Job: join the top of a robot's steered upright to its upper steering bearing, and hang the damper between them. Four per robot, 600 a year, indoors.

Measure x outboard from the steering axis and z up from the upright's top face.

- Upright: 6 mm thick, centred on x = −26, with M3 threads at y = ±9. Two 3 mm dowels at y = ±3.5 stand 5 mm out of it.
- Bearing: its inner ring, 5 mm bore and 7.6 mm outside, rests at z = 16.5. A kingpin comes down through it, with a 5 mm pilot 3 mm long below the ring, then an M4 thread that ends 9.5 mm below it.
- Damper: its eye is 8 mm round with a ball 6 mm long, and hangs on an M3 set screw along y at x = −11, z = 4. The eye must swivel freely.

At worst the damper pushes up with 600 N, and the bearing sideways with 250 N. Above z = 15, only what meets the bearing may remain, as a fixed holder lies there.

The dowels, the damper's eye and the kingpin must keep their distances, so one milled piece of 6061-T6 holds all three.

The body is 9 mm thick and 18 mm wide. A slot of 9.5 × 6.2 mm takes the eye with 0.1 mm of play on each side of its ball. The set screw's M3 thread runs through both cheeks, so the screw is held at both ends.

Over the upright the arm spreads to 26.6 mm and thins to 5 mm. The dowels pass through 3.02 mm reamed holes, and the screw heads sit below the arm's top. The thin section is the weak one. With both loads at once it sees (600 × 11.5 + 250 × 16)/(18 × 5²/6) = 145 MPa at the step, against a yield of about 276. Across the screw and dowel holes it is weaker still, as the screws hold the arm down there and only 26.6 − 2 × 3.4 − 2 × 3.02 = 13.8 mm of width is left. That line sees up to (600 × 15 + 250 × 16)/(13.8 × 5²/6) = 226 MPa, so the arm holds, with about a fifth in hand.

A 7.5 mm boss rises to z = 16.5 and touches only the bearing's inner ring. Its 5 mm bore, 3.3 mm deep, centres the kingpin's pilot, and the M4 thread below takes the pull.

The model, in build123d:

```python
"""Top arm."""

import math
from typing import NamedTuple
from build123d import *

DECK_Z, DECK_T = 168, 2
UNDER_DECK = DECK_Z - DECK_T
LINK_L = 32
DROOP = 20
LINK_DX, LINK_DZ = LINK_L * math.cos(math.radians(DROOP)), LINK_L * math.sin(math.radians(DROOP))
INNER_OUT, INNER_Z = -26, 86
DAMPER_OUT, DAMPER_Z, DAMPER_L = INNER_OUT + LINK_DX / 2, INNER_Z - LINK_DZ / 2, 67
PITCH = {2.5: 0.45, 3: 0.5, 4: 0.7}  # ISO metric coarse
CLEAR = {2.5: 2.9, 3: 3.4}
LEAD_IN = 0.3
SLIP = 0.02
DOWN = (0, 0, -1)


class Bore(NamedTuple):
    at: tuple
    along: tuple
    d: float
    depth: float
    sink: float = 0
    tap: float = 0
    thread: float = 0
    ream: bool = False
    blind: bool = False


def tapped(at, along, size, thread, through=0):
    """A metric thread: blind with four pitches of drilled hole under it, or in a hole through that thickness."""
    return Bore(at, along, round(size - PITCH[size], 2), through or thread + 4 * PITCH[size], size + 0.4, size, thread, blind=not through)


def reamed(at, along, d, depth, blind=False):
    return Bore(at, along, d, depth, round(d + 2 * LEAD_IN, 1), ream=True, blind=blind)


def both_ends(quarter):
    """A whole outline from its half at positive y."""
    return [(x, -y) for x, y in reversed(quarter)] + quarter


PIVOT_BEARING = (5, 13, 4)
PIN_D = 3
SIDE_PLAY = 0.1
FRAME_T = 6
FRAME_HALF = 19.5
INSIDE_R = 2.2
PIVOT_BUSH = (4, 3.04, 6)  # outside, bore and length of a bush in the suspension links beside the upright; it sets the upright's width
LINK_HALF = FRAME_HALF - SIDE_PLAY
NECK_HALF = LINK_HALF - PIVOT_BUSH[2] - SIDE_PLAY
EYE_BALL_L = 6
EYE_SLOT = (9.5, EYE_BALL_L + 2 * SIDE_PLAY)
FOOT_T = 6
END_SCREW_Y = 9
TOP_ARM_Z, TOP_ARM_T, TOP_ARM_HALF, TOP_ARM_NOSE, WING_T, WING_STEP = 143.5, 9, 9, 5, 5, 3.5
DOWEL_Y = 3.5
PILOT_DEPTH = 3.3
BOSS_D = 7.5
UPPER_BEARING_Z = UNDER_DECK - 2 - PIVOT_BEARING[2]
BOSS_TOP = UPPER_BEARING_Z - TOP_ARM_Z
WING_DOWELS, FOOT_DOWELS = ([reamed((INNER_OUT, s * DOWEL_Y, t), DOWN, PIN_D + SLIP, t) for s in (1, -1)] for t in (WING_T, FOOT_T))
TOP_ARM_BORES = [Bore((INNER_OUT, s * END_SCREW_Y, WING_T), DOWN, CLEAR[3], WING_T) for s in (1, -1)] + WING_DOWELS + [Bore((0, 0, BOSS_TOP), DOWN, 3.3, BOSS_TOP, 0, 4, 11)]
EYE_SCREW_BORE = tapped((DAMPER_OUT, TOP_ARM_HALF, DAMPER_Z + DAMPER_L - TOP_ARM_Z), (0, -1, 0), 3, 2 * TOP_ARM_HALF, 2 * TOP_ARM_HALF)


def cutter(b):
    """The room that a hole takes, hanging from z = 0."""
    r, top = b.d / 2, (b.tap or b.d) / 2
    mouth = [(b.sink / 2, 0), (top, top - b.sink / 2)] if b.sink else [(top, 0)]
    thread = [(top, -b.thread)] + [(r, -b.thread)] * (b.thread < b.depth) if b.tap else []
    floor = [(r, -b.depth)] * (b.thread < b.depth) + [(0, -b.depth - b.blind * r / math.tan(math.radians(59)))]
    return Solid.revolve(Face(Wire.make_polygon([(x, 0, z) for x, z in [(0, 0), *mouth, *thread, *floor]])), 360, Axis.Z)


def drill(bores):
    """Cuts holes into the part in hand."""
    add([facing(b.at, -Vector(b.along)) * cutter(b) for b in bores], mode=Mode.SUBTRACT)


def facing(at, z_dir, x_dir=None):
    return Plane(at, x_dir=x_dir, z_dir=z_dir).location


def rod(d, low, high, mode=Mode.ADD):
    with Locations((0, 0, low)):
        Cylinder(d / 2, high - low, align=(Align.CENTER, Align.CENTER, Align.MIN), mode=mode)


def block(length, width, low, high, at=(0, 0), mode=Mode.ADD):
    with Locations((*at, low)):
        Box(length, width, high - low, align=(Align.CENTER, Align.CENTER, Align.MIN), mode=mode)


def polygon(points, radius=0, plane=Plane.XY):
    """A face with straight sides; radius rounds all corners, or each its own."""
    turn = sum(a[0] * b[1] - b[0] * a[1] for a, b in zip(points, points[1:] + points[:1]))
    with BuildSketch(plane) as face:
        Polygon(*(points if turn > 0 else points[::-1]), align=None)
        for point, r in zip(points, radius if isinstance(radius, list) else [radius] * len(points)):
            if r:
                fillet(face.vertices().sort_by_distance((*point, 0))[0], r)
    return face.sketch


def top_arm_outline():
    back, front = INNER_OUT - FRAME_T / 2, INNER_OUT + FRAME_T / 2
    radii = [0, 0, INSIDE_R, 3]
    return polygon(both_ends([(TOP_ARM_NOSE, TOP_ARM_HALF), (front, TOP_ARM_HALF), (front, NECK_HALF), (back, NECK_HALF)]), radii + radii[::-1])


def eye_slot(x=DAMPER_OUT):
    with BuildSketch() as slot:
        with Locations((x, 0)):
            RectangleRounded(*EYE_SLOT, INSIDE_R)
    return slot.sketch


with BuildPart() as arm:
    extrude(top_arm_outline(), TOP_ARM_T)
    block(4 * WING_STEP, 2 * NECK_HALF, WING_T, TOP_ARM_T, (INNER_OUT - WING_STEP, 0), Mode.SUBTRACT)
    extrude(eye_slot(), TOP_ARM_T, mode=Mode.SUBTRACT)
    rod(BOSS_D, TOP_ARM_T, BOSS_TOP)
    drill([Bore((0, 0, BOSS_TOP), DOWN, PIVOT_BEARING[0], PILOT_DEPTH, PIVOT_BEARING[0] + 2 * LEAD_IN), *TOP_ARM_BORES, EYE_SCREW_BORE])

result = arm.part
```
